Please design the plate that closes a gripper's gear room and carries its jaw guides. From the output axis, z up from the rail seats, in mm: the housing opening is 111×62, R5.2, and its pillars meet the plate at z 4.5, with M3 threads at (±48.5, ±27.5) and 3 mm dowels standing 7 out at (±51, 0). Rails, 9×109, lie at y ±20 with six M4 threads 20 apart. Two 3 mm gear pins stand at (-21.84, 10.65) and (-20.36, -10.55). A 16×5 bearing starts at z -2.3; above it a 24 mm clutch disc turns from z 2.7. Carriages, 20 wide, fill z -10 to -2 and sweep x ±52.2. Below them steel jaws, z -15.5 to -9.2, must stop softly at x ±47.25, between |y| 7.2 and 13.3. A guard bears at z -17, M3 at (±50, 0). One jaw may hit with 325 N or twist its rail with 31 N m. Dry, greased; 400 a year.

The plate sets both the gear centres and the rails' parallelism, so it is milled from 6061 in two main holdings: pin, dowel and bearing bores in one, both rail seats in the other. A 1.5 mm rib between the rails gives each a shoulder to bear on. It also backs the gear pins, whose 5.2 mm holes would break through the 4.5 mm plate alone.

One dowel enters a round hole and the other a slot, so small errors in their spacing don't jam the plate. A 3.3 mm boss gives the bearing its depth.

The stops have to reach the jaws past the carriages. Two lugs hang 17 mm down at the ends. They are narrow between the carriages and widen below them. Each holds two pressed-in buffers of 6 mm; after 0.75 mm of give the jaw meets the lug's face. The guard screws into the lugs too. Pockets 4 mm deep take out weight.

The model, in FreeCAD:

```python
"""Guide plate."""

import math
import FreeCAD as App
import Part
from FreeCAD import Vector

STROKE = 85
LENGTH = 115
DEPTH = 66
LEAD = 0.3  # lead-in of bores
TIP_H, LAP_H, POST_H, FOOT_T = 65, 23, 40, 11
JAW_NECK_H = 6.5
JAW_T = 5.5
RAIL_Y = 20
RAIL_W = 9
RAIL_PITCH = 20
RAIL_HOLE_COUNT = 6
CARRIAGE_W = 20
GUIDE_H = 10
JAW_STOP = 26
BUFFER_D, BUFFER_H, BUFFER_Y, BUFFER_POCKET_D, BUFFER_GIVE = 6, 5.7, 10.5, 5.7, 0.75
STOP_X = STROKE / 4 + JAW_STOP
WALL, POCKET_R, PLAY = 2, 5.2, 0.1
IN_X, IN_Y = LENGTH / 2 - WALL, DEPTH / 2 - WALL
PLATE_T, RIB_H, RIB_Y = 4.5, 1.5, RAIL_Y - RAIL_W / 2
LUG_H, LUG_Y, LUG_R, LUG_HEAD_H, LUG_NOSE = 17, 15, 2, 6.7, 2  # T-shaped lugs reach down between the carriages to the steel jaws
WAIST_Y = RAIL_Y - CARRIAGE_W / 2 - 0.4  # what hangs between the carriages stays within this
BEARING_BOSS_H, CLUTCH_ROOM_D, CLUTCH_ROOM_DEEP = 3.3, 25, 2.3
PLATE_POCKETS_X, PLATE_POCKET_DEEP = [(-46, -27), (14.5, 46)], 4  # lightening
PLATE_SCREW_X = 48.5
PLATE_SCREW_Y = 27.5
DOWEL_X = 51
GUARD_SCREW_X = 50
GUARD_BOSS_R = 3.8
Z_POST = TIP_H - LAP_H
Z_FOOT = Z_POST + POST_H
Z_JAW = Z_FOOT + FOOT_T
Z_CARRIAGE = Z_JAW + JAW_NECK_H + JAW_T
Z_PLATE = Z_CARRIAGE + GUIDE_H
Z_GEARS = Z_PLATE + PLATE_T
FIRST_PINION, SECOND_WHEEL = (0.5, 21), (0.5, 64)
SECOND_PINION, OUTPUT_WHEEL = (0.6, 21), (0.6, 60)
SECOND_WAY = 154
FIRST_WAY = 274
PIN_PRESS = 0.02
JOURNAL = 0.008
SLIP = 0.02
PIN_D = 3
PIN_SUNK = 5.2
DOWEL_HOLE = 7.5
DOWEL_SLOT = 4
LOWER_BEARING = (8, 16, 5, 10.6)
LOWER_RELIEF_D = 13
CLUTCH_T = 2.8
Z_OUTPUT_WHEEL = Z_GEARS + 1
Z_CLUTCH = Z_OUTPUT_WHEEL - CLUTCH_T
Z_LOWER_BEARING = Z_CLUTCH - LOWER_BEARING[2]
THREAD_PITCH = {2: 0.4, 2.5: 0.45, 3: 0.5, 4: 0.7, 5: 0.8, 6: 1}
CLEARANCE = {2: 2.2, 2.5: 2.7, 3: 3.4, 4: 4.5, 5: 5.5, 6: 6.6}
REAM_SHORT, REAM_STOCK = 0.5, 0.1
THREAD_DEEP = {"plate": 9, "stack": 10.5, "cover": 8, "guard": 8, "board": 6.5, "post": 11}
FLIP = App.Rotation(Vector(1, 0, 0), 180)


def polar(radius, angle, centre=(0, 0)):
    return centre[0] + radius * math.cos(math.radians(angle)), centre[1] + radius * math.sin(math.radians(angle))


def centres(a, b):
    return a[0] * (a[1] + b[1]) / 2


def opposite(points):
    """The points, and the same again half a turn on."""
    return [*points, *((-x, -y, *rest) for x, y, *rest in points)]


def four(x, y):
    return opposite([(x, y), (-x, y)])


SECOND_AT = polar(centres(SECOND_PINION, OUTPUT_WHEEL), SECOND_WAY)
FIRST_AT = polar(centres(FIRST_PINION, SECOND_WHEEL), FIRST_WAY, SECOND_AT)
PLATE_SCREWS = four(PLATE_SCREW_X, PLATE_SCREW_Y)
DOWELS = opposite([(DOWEL_X, 0)])
GEAR_PINS = [FIRST_AT, SECOND_AT]
GUARD_SCREWS = opposite([(GUARD_SCREW_X, 0)])
RAIL_HOLES = [RAIL_PITCH * (k - (RAIL_HOLE_COUNT - 1) / 2) for k in range(RAIL_HOLE_COUNT)]
RAIL_SCREWS = opposite([(x, RAIL_Y) for x in RAIL_HOLES])
BUFFERS = four(STOP_X + BUFFER_D / 2, BUFFER_Y)


def profile(corners, z=0.0):
    """A polygon; a corner's third number is its radius."""
    points = [Vector(corner[0], corner[1], z) for corner in corners]
    bends = []
    for i, corner in enumerate(corners):
        r = corner[2] if len(corner) > 2 else 0
        back = (points[i - 1] - points[i]).normalize()
        ahead = (points[(i + 1) % len(points)] - points[i]).normalize()
        half = back.getAngle(ahead) / 2
        run = r / math.tan(half)
        middle = points[i] + (back + ahead).normalize() * (r / math.sin(half) - r)
        bends.append((r, points[i] + back * run, middle, points[i] + ahead * run))
    edges = []
    for i, (r, start, middle, end) in enumerate(bends):
        edges.append(Part.LineSegment(bends[i - 1][3], start).toShape())
        if r:
            edges.append(Part.Arc(start, middle, end).toShape())
    return Part.Face(Part.Wire(edges))


def turned(points):
    """A solid of revolution about z, from (radius, z) corners."""
    outline = Part.makePolygon([Vector(r, 0, z) for r, z in [*points, points[0]]])
    return Part.Face(outline).revolve(Vector(0, 0, 0), Vector(0, 0, 1), 360)


def bore(*steps, lead=LEAD):
    """A stepped hole with a lead-in, down from z = 0; each step is (diameter, depth)."""
    points, top = [(0, 0), (steps[0][0] / 2 + lead, 0)], lead
    for d, depth in steps:
        points += [(d / 2, -top), (d / 2, -depth)]
        top = depth
    return turned([*dict.fromkeys(points), (0, -top)])


def drill_depth(size, thread):
    return thread + 3 * THREAD_PITCH[size]


def tapped(size, thread):
    """A blind thread and the core hole under it."""
    return bore((size, thread), (size - THREAD_PITCH[size], drill_depth(size, thread)), lead=0)


def reamed(d, depth, lead=LEAD):
    """A blind hole with a flat floor. The reamer stops short of the floor, and a pin's chamfer lies in that last part."""
    return bore((d, depth - REAM_SHORT), (round(d) - REAM_STOCK, depth), lead=lead)


def sink(part, cutter, points, z, turn=App.Rotation()):
    """Takes the cutter out of the part at each point; with FLIP it enters from below."""
    return part.cut([cutter.transformed(App.Placement(Vector(x, y, z), turn).toMatrix()) for x, y in points])


def bay_outline(inset=0.0):
    return profile([(x, y, POCKET_R) for x, y in four(IN_X - inset, IN_Y - inset)])


def rounded_box(xs, half, z=0.0):
    return profile([(xs[0], -half, POCKET_R), (xs[1], -half, POCKET_R), (xs[1], half, POCKET_R), (xs[0], half, POCKET_R)], z)


def lug_outline(z=0.0):
    """A stop lug's head; the jaw meets its face once the buffer has given way. Its nose, between the two jaws, is the guard screw's boss."""
    face, end, r = STOP_X + BUFFER_GIVE, IN_X - PLAY, GUARD_BOSS_R
    return profile([(face, -LUG_Y, LUG_R), (end, -LUG_Y), (end, LUG_Y), (face, LUG_Y, LUG_R),
                    (face, r, POCKET_R), (face - LUG_NOSE, 0, r), (face, -r, POCKET_R)], z)


def dowel_slot(z=0.0):
    """One dowel locates the plate in a round hole; the other only clocks it, in this slot."""
    x, y = DOWELS[1]
    r = (PIN_D + SLIP) / 2
    half = DOWEL_SLOT / 2 - r
    a, b = Vector(x - half, y - r, z), Vector(x + half, y - r, z)
    c, d = Vector(x + half, y + r, z), Vector(x - half, y + r, z)
    return Part.Face(Part.Wire([
        Part.LineSegment(a, b).toShape(),
        Part.Arc(b, Vector(x + half + r, y, z), c).toShape(),
        Part.LineSegment(c, d).toShape(),
        Part.Arc(d, Vector(x - half - r, y, z), a).toShape(),
    ]))


floor, seat = PLATE_T - CLUTCH_ROOM_DEEP, Z_LOWER_BEARING - Z_PLATE
plate = bay_outline(PLAY).extrude(Vector(0, 0, PLATE_T))
rib = Part.makeBox(2 * (IN_X - PLAY), 2 * RIB_Y, RIB_H, Vector(-(IN_X - PLAY), -RIB_Y, -RIB_H))  # both rails bear on this rib
lug = lug_outline(-LUG_H).extrude(Vector(0, 0, LUG_H))
lugs = [lug.rotated(Vector(0, 0, 0), Vector(0, 0, 1), turn) for turn in (0, 180)]
plate = plate.multiFuse([rib, *lugs])
waist_h = LUG_H - LUG_HEAD_H - RIB_H
plate = plate.cut([Part.makeBox(LENGTH, RIB_Y, waist_h, Vector(-LENGTH / 2, y, -RIB_H - waist_h))
                   for y in (-WAIST_Y - RIB_Y, WAIST_Y)])  # the carriages pass over the lugs' heads
plate = plate.fuse(Part.makeCylinder(WAIST_Y, BEARING_BOSS_H, Vector(0, 0, -BEARING_BOSS_H))).removeSplitter()
for xs in PLATE_POCKETS_X:
    plate = plate.cut(rounded_box(xs, RIB_Y - 1, PLATE_T).extrude(Vector(0, 0, -PLATE_POCKET_DEEP)))
plate = sink(plate, bore((BUFFER_POCKET_D, BUFFER_H)), BUFFERS, -LUG_H, FLIP)
plate = sink(plate, tapped(3, THREAD_DEEP["guard"]), GUARD_SCREWS, -LUG_H, FLIP)
plate = sink(plate, bore((CLUTCH_ROOM_D, CLUTCH_ROOM_DEEP), lead=0), [(0, 0)], PLATE_T)
plate = sink(plate, bore((LOWER_BEARING[1] - JOURNAL, floor - seat), (LOWER_RELIEF_D, floor + BEARING_BOSS_H)), [(0, 0)], floor)
plate = sink(plate, reamed(PIN_D - PIN_PRESS, PIN_SUNK), GEAR_PINS, PLATE_T)
plate = sink(plate, reamed(PIN_D + SLIP, DOWEL_HOLE, 2 * LEAD), DOWELS[:1], PLATE_T)
plate = plate.cut(dowel_slot(PLATE_T).extrude(Vector(0, 0, -DOWEL_HOLE)))
slot_top = Vector(*DOWELS[1], PLATE_T)
plate = plate.makeChamfer(2 * LEAD, [e for e in plate.Edges if (e.CenterOfMass - slot_top).Length < DOWEL_SLOT / 2])
plate = sink(plate, bore((CLEARANCE[4], PLATE_T)), RAIL_SCREWS, PLATE_T)
plate = sink(plate, bore((CLEARANCE[3], PLATE_T)), PLATE_SCREWS, PLATE_T)

result = plate
Part.show(result)
```
